Design the piece that joins a robot link to the output flange of the next joint. Height zero is the link's face.

- Link: 100 mm pilot bore, 3 deep; twelve M5 threads on a 116 circle; a hole for a 5 mm dowel on that circle, 8° clockwise from one thread as you look onto the link's face.
- Output flange: 128 diameter, seats at height 9.5 and fills the space to 19.4. Its hub, 64 across, reaches down to height 4.2, and cables pass through the hub. The same dowel clocks it. Its rim may be drilled to suit.
- The flange arrives as part of a closed joint, so it can be reached only from the side, yet must be pulled hard onto its seat.
- The joint's housing, 148 across, turns above height 20 and must not be touched.
- A rubber band, 2.2 mm thick, covers the fastening, flush at 148. Above height 18 it is only a lip, 1 mm thick, which alone may wipe the housing.
- Peak moment 353 N m. Splashes.
- 2,000 needed each year.

Everything here is round and concentric, so I turn it from 6061 and drill it afterwards. A 2.5 mm pilot centres it in the link. Twelve M5 heads are sunk in the 9.5 mm floor and end 0.25 below the flange's seat.

A collar round the flange, bored H7, carries twelve radial M6 threads in a 7.8 mm wall. Cone-point screws bear on one flank of dimples in the flange's rim, set 0.4 mm further from the link, and so pull it down. At 4 N m each screw pushes with about 4 / (0.2 × 0.006) = 3.3 kN.

The collar ends at 19.4, which leaves 0.6 mm to the turning housing. The band lies in a groove behind a 0.7 mm rib, so it cannot creep off toward the gap. A small drilled dot on the rim serves as an index mark.

The part in build123d (millimetres):

```python
"""Large coupling ring."""

from math import cos, radians, sin
from types import SimpleNamespace as Sizes
from build123d import *

CLEAR = {2: 2.4, 2.5: 2.9, 3: 3.4, 4: 4.5, 5: 5.5, 10: 11}
BUTTON_HEAD = {3: (5.7, 1.65)}  # ISO 7380
COUNTERBORE = {2.5: 5, 3: 5.9, 4: 7.4, 5: 8.9}
PORT_PLAY = 0.03  # on the radius of the pilot of a face that axial screws clamp
LEAD_IN = 0.4
BAND_T = 1.5
BAND_GROOVE = 0.7  # the band is captive behind a rib of this height
BAND_LIP = Sizes(length=2, root=1, tip=0.9, lean=0.8, press=0.45)  # wipes the next housing's face, greased
INDEX_DOT = (1.5, 0.5)  # diameter and depth, on the rim of each coupling ring
SEAM_GAP = 0.6  # between collar and housing
PILOT_H = 2.5
BREAK_THROUGH = 0.8  # of the tap drills, past the cored back of a housing's port wall
BEARING_W = 7
PRELOAD_T = 1
TUBE_SEAT = 4.4
SHAFT_SEAL = Sizes(w=4, section=3.5, seat=3.4, shoulder=2.5)  # sprung oil seals on the reducer's input; the rear one runs on the shaft's shoulder
SHEET = 1.52
BOARD_T = 1.6
PIN_TIGHT = 0.02
LOW_POST, HIGH_POST = 16, 10
ENCODER_Z = SHEET + LOW_POST
DRIVER_Z = ENCODER_Z + BOARD_T + HIGH_POST
WRIST_KIT = Sizes(  # J4 to J6
    name="Wrist", stator=30, air_gap=21.5, rotor_bore=16.5, overhang=4.5, sleeve=34, neck=12.5, tube=8.5, tube_bore=7, steady=11.5,
    clutch=16, catch=23, pivot=36.8, tab=37, post=37, post_angles=(30, 150, 210, 330), board=40.5, magnet=20,
    sensor=Sizes(chip="iC-MU150", pole=1.5, pairs=32, master="inside"),
    circlip=Sizes(t=1.2, groove=23.9, slot=1.3, back=3, lug=4.4, hole=2, gap=4.2),  # DIN 471
    bridge_angles=(240, 300), edge_grommet=(31, 62), grommet=6, bundle=3.6)  # the trunk's plugs pass the grommets' holes and the tube
ARM_KIT = Sizes(  # J1 to J3
    name="Arm", stator=42.5, air_gap=31.5, rotor_bore=25.5, overhang=5.5, sleeve=47, neck=17.5, tube=13.5, tube_bore=11.5, steady=16,
    clutch=23, catch=30, pivot=49.8, tab=49, post=50.5, post_angles=(45, 135, 225, 315), board=54.5, magnet=28,
    sensor=Sizes(chip="iC-MU", pole=1.28, pairs=64, master="outside"),
    circlip=Sizes(t=1.5, groove=33, slot=1.6, back=3.9, lug=5.6, hole=2.5, gap=5),  # DIN 471
    bridge_angles=(247.5, 292.5), edge_grommet=(43, 90), grommet=8, bundle=4.5)
DISC_ROOM = 4  # from the winding to the ledge
LARGE = Sizes(  # J1, J2
    name="Large", kit=ARM_KIT, rim=74, barrel=76, waist=122, top=206, port_z=97.2, port_y=84, blend=38,
    ring_t=9.5, seam=20, rim_z=156, cap_z=170, cap_wall=2.5, cap_round=9, cap_screw=4, cap_circle=65.5, cap_angles=(45, 135, 225, 315),
    wall=6, web=10, port_bore=50, port_circle=58, socket=64, screw=5, count=12, short=12, radial=(6, 10), cap_post=75, dowel=(5, 20, 7), seal_track=62.5, spout=34,
    gear=32, ratio=120, gear_r=71, gear_wall=4, gear_circle=66, gear_start=0, gear_screw=40, race=58.5, race_w=24, hat_t=3.5, adapter_t=6,
    spline=55, spline_t=14, teeth=40.5, out_circle=50, out_screw=25, shaft=22.5, shaft_bore=18, bearing=29, stack=36,
    motor_torque=3.7, rated=280, peak=353, speed=120, gear_grams=2970, motor_grams=900, amps=15, lead="AWG18", slip_force=300)
MEDIUM = Sizes(  # J3
    name="Medium", kit=ARM_KIT, rim=58, barrel=60, waist=92, top=162, port_z=76, port_y=69, blend=30,
    ring_t=7, seam=16, rim_z=120, cap_z=131, cap_wall=2.2, cap_round=7, cap_screw=3, cap_circle=50.5, cap_angles=(45, 135, 225, 315),
    wall=5, web=9, port_bore=38, port_circle=44.5, socket=49.5, screw=4, count=12, short=10, radial=(5, 8), cap_post=30, dowel=(4, 16, 6.5), seal_track=47.5, spout=0,
    gear=25, ratio=100, gear_r=55, gear_wall=4, gear_circle=51, gear_start=0, gear_screw=35, race=45, race_w=20, hat_t=3, adapter_t=5,
    spline=42.5, spline_t=10, teeth=32, out_circle=38.5, out_screw=20, shaft=20, shaft_bore=14.5, bearing=26, stack=21,
    motor_torque=2.2, rated=140, peak=204, speed=180, gear_grams=1380, motor_grams=560, amps=11, lead="AWG20", slip_force=170)
SMALL = Sizes(  # J4 to J6
    name="Small", kit=WRIST_KIT, rim=44, barrel=45.5, waist=66, top=123, port_z=57, port_y=49, blend=21,
    ring_t=4, seam=11.5, rim_z=87, cap_z=96, cap_wall=2, cap_round=6.5, cap_screw=3, cap_circle=37, cap_angles=(90, 210, 330),
    wall=4.4, web=7, port_bore=28, port_circle=33, socket=37, screw=3, count=8, short=8, radial=(4, 6), cap_post=20, dowel=(3, 10, 10), seal_track=35, spout=16,
    gear=17, ratio=100, gear_r=40, gear_wall=3.5, gear_circle=37, gear_start=15, gear_screw=25, race=31.5, race_w=16, hat_t=2.5, adapter_t=3.5,
    spline=30, spline_t=6.5, teeth=21.5, out_circle=27, out_screw=16, shaft=12.5, shaft_bore=9.5, bearing=18.5, stack=10,
    motor_torque=0.5, rated=37, peak=54, speed=180, gear_grams=570, motor_grams=150, amps=3, lead="AWG22", slip_force=70)
for j in (LARGE, MEDIUM, SMALL):
    j.race_z = j.seam + j.spline_t
    j.hat_z = j.race_z + j.race_w
    j.adapter_z = j.hat_z + j.hat_t
    j.seat = j.adapter_z + j.adapter_t  # the housing's shoulder for the reducer
    j.gear_head_z = j.seat + j.web - 1 - j.gear_screw
    j.rear_bearing_z = j.seat - 1.5 - BEARING_W
    j.stack_z = j.seat + 1 + j.kit.overhang
    j.stack_top = j.stack_z + j.stack
    j.steady_z = j.stack_top - 2  # the bearing that steadies the cable tube
    j.ledge = j.stack_top + j.kit.overhang + DISC_ROOM
    j.driver_top = j.ledge + DRIVER_Z + BOARD_T
    j.post_z = j.ledge if j.cap_circle > j.kit.post else j.driver_top  # where the cap's posts stand
    j.cap_seat = j.post_z + j.cap_post
    j.band_w = j.seam - j.ring_t
    j.collar = j.rim - BAND_T
    j.under_head = j.ring_t - (BUTTON_HEAD[3][1] if j is SMALL else j.screw) - 0.25
    j.out_head_z = j.ring_t + j.screw + 0.3
    j.front_seal_z = j.seam - BEARING_W - PRELOAD_T - SHAFT_SEAL.seat
    j.rear_seal_z = j.rear_bearing_z - 1 - SHAFT_SEAL.w
    j.hub_z = j.front_seal_z - TUBE_SEAT  # underside of the output flange
    j.dowel_d, j.dowel_l, j.dowel_angle = j.dowel
    j.dowel_out = (j.dowel_l - j.ring_t) / 2
    j.spigot_h = 2 * j.band_w
    j.room = j.barrel - j.wall
    j.port_wall = j.web + 1
    j.port_drill = j.port_wall + BREAK_THROUGH
DOWN = (Align.CENTER, Align.CENTER, Align.MAX)
FLIP = Rot(180, 0, 0)


def polar(r, angle):
    return r * cos(radians(angle)), r * sin(radians(angle))


def spaced(count, start=0):
    return [start + 360 * k / count for k in range(count)]


def circle_of(r, angles, z=0, down=False):
    """Places on a bolt circle; their z points out of the work."""
    return [Pos(*polar(r, a), z) * (FLIP if down else Pos()) for a in angles]


def spokes(r, angles, z):
    """Places round a rim; their z points outward."""
    return [Rot(0, 0, a) * Pos(r, 0, z) * Rot(0, 90, 0) for a in angles]


def outline(*points):
    """A half section for turning, from (radius, z); a third number chamfers that corner, "arc" marks the middle of an arc."""
    path = []
    for k, p in enumerate(points):
        if len(p) == 3 and p[2] != "arc":
            here = Vector(p[:2])
            path += [tuple(here + (Vector(q[:2]) - here).normalized() * p[2])[:2] for q in (points[k - 1], points[(k + 1) % len(points)])]
        else:
            path.append(p)
    with BuildSketch(Plane.XZ) as section:
        with BuildLine():
            for k, p in enumerate(path):
                after = path[(k + 1) % len(path)]
                if len(p) == 3:
                    ThreePointArc(path[k - 1], p[:2], after)
                elif len(after) == 2:
                    Line(p, after)
        make_face()
    return section.sketch


def bores(places, d, depth):
    with Locations(*places):
        Cylinder(d / 2, depth, align=DOWN, mode=Mode.SUBTRACT)


def sunk(places, d, grip, head_room):
    """Clearance holes with counterbores; the places lie under the screws' heads."""
    bores(places, CLEAR[d], grip)
    bores([p * FLIP for p in places], COUNTERBORE[d], head_room)


def dowel_at(j, z=0, down=False):
    return circle_of(j.port_circle, [j.dowel_angle], z, down)


def port_screws(j, z=0):
    return circle_of(j.port_circle, [a for a in spaced(j.count, 180 / j.count) if a != j.dowel_angle], z)


def band_groove(j, tube):
    """Where the band's groove begins and ends: on a coupling ring, or from a tube's end."""
    return (BAND_LIP.length, j.band_w) if tube else (j.ring_t, j.seam - BAND_LIP.length)


def radial_screws(j, r, tube=False, off=0.0):
    """Places round the middle of the band's groove."""
    return spokes(r, spaced(j.count), sum(band_groove(j, tube)) / 2 + off)


def radial_threads(j, tube=False):
    """Through a collar or a tube's end: (places, size, depth)."""
    floor = j.collar - BAND_GROOVE
    return radial_screws(j, floor, tube), j.radial[0], floor - j.socket + 0.5


def coupling_ring_section(j):
    bore, top, floor, rib = j.port_bore - 3, j.seam - SEAM_GAP, j.collar - BAND_GROOVE, band_groove(j, False)[1]
    return outline((bore, -PILOT_H, LEAD_IN), (j.port_bore - PORT_PLAY, -PILOT_H, LEAD_IN), (j.port_bore - PORT_PLAY, 0), (j.rim, 0, LEAD_IN), (j.rim, j.ring_t, LEAD_IN),
                   (floor, j.ring_t), (floor, rib), (j.collar, rib), (j.collar, top, 0.3), (j.socket, top, LEAD_IN), (j.socket, j.ring_t), (bore, j.ring_t, LEAD_IN))


def index_dot(j):
    return spokes(j.rim, [0], j.ring_t / 2)


j = LARGE

with BuildPart() as ring:
    revolve(coupling_ring_section(j), Axis.Z)
    sunk(port_screws(j, j.under_head), j.screw, j.under_head, j.ring_t)
    bores(dowel_at(j, j.ring_t), j.dowel_d - PIN_TIGHT, j.ring_t)
    bores(*radial_threads(j))
    bores(index_dot(j), *INDEX_DOT)

result = ring.part
```
